- Last gear of a floor robot's wheel drive; it also carries the wheel. 200,000 a year, two per robot.
- Datum: outboard end of a sintered bush, 8 bore, 8 long. X points outboard, so the bush fills X -8 to 0.
- Driving pinion: PA6, module 0.8, 12 teeth, shifted out by 0.3 module, 18.4 mm away, at X 4.7 to 10.3. The 24.8 mm wheel on the same shaft fills X 0.2 to 4.7.
- Reduction wanted: 34 to 12.
- Case: a fixed 3.9 mm stub on the axis reaches in from X 10.45 to 6.4.
- Wheel hub: a socket 7.7 round with flats 6.1 apart, X -15.5 to -9.5. A 2.9 x 9.5 thread-forming screw holds it on the axis, its head seated at X -17.3.
- Torque 0.2 N m, peak 0.6. Wheel load 14 N at X -11.5.

Gear and shaft are one piece, which saves a joint that would have to pass 0.6 N m. Acetal slides well in a sintered bush and pairs quietly with a PA6 pinion.

The toothed rim has 34 teeth and is 5 mm wide. At peak it carries 0.6 / 0.0136 = 44 N, roughly 30 MPa at the roots, about half of what acetal yields at. It starts at X 5.3, because the neighbouring wheel turns inboard of that. That wheel comes within 6.0 mm of this axis, so the shoulder beside it is 9.4 mm across and clears it by 1.3.

A 7.94 mm journal fills the bush, and the tyre's middle lies only 3.5 mm beyond the bush's end. The journal is straight, without draft from X 0.2 to -9.5: 0.6° of draft would thin it to 7.77 at the bush's inboard end, which would leave 0.23 mm of play beside the wheel's load instead of 0.06, and let wheel and gear lean. It still leaves the mould, because acetal shrinks away from the wall round it. Two flats, 6 apart, drive the hub. The outboard end is bored 4.12 for the case's stub. The inboard end has a pilot hole for the screw. A recess in the rim's face leaves a 2.2 mm web, so the thick rim doesn't sink.

CAD program (build123d, mm):

```python
"""Output gear, built along Z, which points outboard like the brief's X; the bush's outboard end, X 0, lies at Z 120."""

import math
from build123d import *

def toward(centre, distance, angle):
    """The point that lies a distance from centre, at an angle in degrees."""
    return centre[0] + distance * math.cos(math.radians(angle)), centre[1] + distance * math.sin(math.radians(angle))


DRAFT = 1
DEEP_DRAFT = 0.6
PILOT = 2.3
ARM_IN = 118
WHEEL_STAGES = [(0.5, 12, 28), (0.5, 13, 37), (0.6, 13, 40), (0.8, 12, 34)]  # module, pinion, wheel: 57.9 to 1; the first stage is spur, not helical
SHIFT, BACKLASH = 0.3, 0.2  # in modules; pinions are shifted out and wheels in
GEAR_IN = 120.2
GEAR_OUT = 130.3
WHEEL_BUSH, OUTPUT_END, OUTPUT_FLATS, HUB_SOCKET = (8, 12, 8), 104.5, (7.6, 6), 110.5


def outline(corners, grow=0.0):
    """A sketch through corners (u, v) or (u, v, radius), grown all round."""
    points = [Vector(c[0], c[1]) for c in corners]
    hand = math.copysign(1, sum(a.cross(b).Z for a, b in zip(points, points[1:] + points[:1])))
    bends = []
    for k, corner in enumerate(corners):
        come, go = (points[k] - points[k - 1]).normalized(), (points[(k + 1) % len(points)] - points[k]).normalized()
        tip = points[k] + Vector(come.Y + go.Y, -come.X - go.X) * (hand * grow / (1 + come.dot(go)))
        radius = corner[2] + grow * math.copysign(1, come.cross(go).Z * hand) if len(corner) > 2 and corner[2] else 0
        half = math.acos(max(-1, min(1, come.dot(go)))) / 2
        run = radius * math.tan(half)
        bends.append([tip - come * run, tip + (go - come).normalized() * (radius / math.cos(half) - radius), tip + go * run] if radius > 0.1 else [tip])
    edges = []
    for before, bend in zip(bends[-1:] + bends, bends):
        if (bend[0] - before[-1]).length > 1e-6:
            edges.append(Edge.make_line(before[-1], bend[0]))
        if len(bend) == 3:
            edges.append(Edge.make_three_point_arc(*bend))
    face = Face(Wire(edges))
    return face if face.normal_at().Z > 0 else -face


def rect(u0, u1, v0, v1, radius=0, grow=0.0):
    (u0, u1), (v0, v1) = sorted((u0, u1)), sorted((v0, v1))
    return outline([(u0, v0, radius), (u1, v0, radius), (u1, v1, radius), (u0, v1, radius)], grow)


def centred(size, at=(0, 0), radius=0, grow=0.0):
    return rect(at[0] - size[0] / 2, at[0] + size[0] / 2, at[1] - size[1] / 2, at[1] + size[1] / 2, radius, grow)


def disc(diameter, at=(0, 0)):
    return Face(Wire.make_circle(diameter / 2, Plane((at[0], at[1], 0))))


def discs(diameter, places):
    return [disc(diameter, at) for at in places]


def prism(sketches, start, end, draft=DRAFT, along="Z"):
    """Sketches extruded from start, where they have their size, to end; they narrow by draft, or widen if it is negative.
    Along X a sketch's coordinates are (y, z), along Y (x, z)."""
    plane, sense = {"X": (Plane.YZ, 1), "Y": (Plane.XZ, -1), "Z": (Plane.XY, 1)}[along]
    plane, way = plane.offset(sense * start), plane.z_dir * (sense * (end - start))
    solids = []
    for sketch in sketches if isinstance(sketches, list) else [sketches]:
        for face in sketch.faces():
            solid = Solid.extrude(plane * face, way)
            flanks = [f for f in solid.faces() if abs(f.normal_at().dot(plane.z_dir)) < 0.5]
            solids.append(solid.draft(flanks, Plane(plane.origin, z_dir=way), draft) if draft else solid)
    return solids


def pad(sketches, start, end, draft=DRAFT, along="Z"):
    add(prism(sketches, start, end, draft, along))


def pocket(sketches, start, end, draft=DRAFT, along="Z"):
    add(prism(sketches, start, end, draft, along), mode=Mode.SUBTRACT)


def pilots(diameter, places, mouth, floor, along="Z"):
    pocket(discs(diameter + 0.1, places), mouth, floor, DEEP_DRAFT, along)


def gear(module, teeth, shift):
    """An involute spur gear of 20 degrees, with a tooth on +x."""
    pitch, pressure = module * teeth / 2, math.radians(20)
    base, tip, root = pitch * math.cos(pressure), pitch + module * (1 + shift), pitch - module * (1.25 - shift)
    involute = lambda r: math.tan(math.acos(base / r)) - math.acos(base / r)
    half = lambda r: math.degrees((math.pi / 2 + 2 * shift * math.tan(pressure) - BACKLASH / 2) / teeth + involute(pitch) - involute(max(r, base)))
    foot = base if base > root + 0.1 * module else root
    radii = (foot, 0.55 * foot + 0.45 * tip, tip)
    edges = []
    for k in range(teeth):
        spot = lambda r, side, tooth=k: (*toward((0, 0), r, 360 * tooth / teeth + side * half(r)), 0)
        edges += [Edge.make_three_point_arc(*[spot(r, side) for r in radii]) for side in (-1, 1)]
        edges += [Edge.make_line(spot(root, side), spot(foot, side)) for side in (-1, 1) if foot > root]
        edges += [Edge.make_line(spot(tip, -1), spot(tip, 1)), Edge.make_line(spot(root, 1), spot(root, -1, k + 1))]
    face = Face(Wire(edges))
    return face if face.normal_at().Z > 0 else -face


def flats(diameter, width):
    return disc(diameter) & centred((width, diameter + 1))


module, _, teeth = WHEEL_STAGES[3]
face, journal = GEAR_OUT - 5, WHEEL_BUSH[0] - 0.06
with BuildPart() as output:
    pad(gear(module, teeth, -SHIFT), face, GEAR_OUT, 0)
    pocket(disc(module * teeth - 6) - disc(8.6), GEAR_OUT, face + 2.2)
    pad(disc(9.4), face, GEAR_IN, DEEP_DRAFT)  # shoulder that runs against the bush
    pad(disc(journal), GEAR_IN, HUB_SOCKET, 0)  # straight, so that it fills the bush to its inboard end
    pad(flats(*OUTPUT_FLATS), HUB_SOCKET, OUTPUT_END, DEEP_DRAFT)
    pocket(disc(4.12), GEAR_OUT, ARM_IN - 3, DEEP_DRAFT)
    pilots(PILOT, [(0, 0)], OUTPUT_END, ARM_IN - 3)

result = output.part
```
